Please design the rear wall of a model satellite's box-shaped body. It must look like a gold mirror, and nothing that holds it may show from outside.

Datum: the middle of the body's bottom edge, seen from outside. Behind the wall is a welded frame of 20 mm square steel tube, flush all round, 467.6 mm wide. Its cross tubes lie from 1.2 to 21.2 mm and from 248.8 to 268.8 mm up. The side walls are 1.2 mm thick, and this wall covers their edges. The top sheet lies over it at 268.8 mm.

A dummy antenna of about 40 g stands on the wall, 50 mm left of the middle and 152 mm up. It is held by an M4 screw from inside, with a 60 mm backing disc. Indoors, dusted by hand. One is needed a year.

Hidden fixing means adhesive: the frame's cross tubes give 20 mm wide lands along the top and bottom edges. The wall carries only itself and a 40 g antenna, so 1.2 mm sheet is enough, with the backing disc to spread a knock.

It is laser-cut from bright 5052 aluminium and anodised gold, which colours the sheet while its shine shows through. Paint would hide the shine.

The blank is 470 mm wide, the frame plus both side walls, so their cut edges are covered. It is 268.8 mm high and ends under the top sheet. The only hole is 4.5 mm, for the antenna's M4 screw, and the antenna's foot covers it. The piece stays flat, since a bend would distort the reflection.

CAD program (FreeCAD, mm):

```python
"""Rear skin."""

import FreeCAD as App
import Part
from FreeCAD import Vector

CLEAR = {3: 3.4, 3.5: 3.9, 4: 4.5, 5: 5.5, 6: 6.6, 8: 9.0, 10: 11.0}  # ISO 273 medium
BUS_W = 470
BUS_H = 270
SKIN = 1.2
HELIX_AT = (-50, 152)
width = BUS_W
holes = [HELIX_AT]
d = CLEAR[4]

skin = Part.makeBox(width, BUS_H - SKIN, SKIN, Vector(-width / 2, 0, 0))
for x, y in holes:
    skin = skin.cut(Part.makeCylinder(d / 2, SKIN + 2, Vector(x, y, -1)))

result = skin
Part.show(result)
```
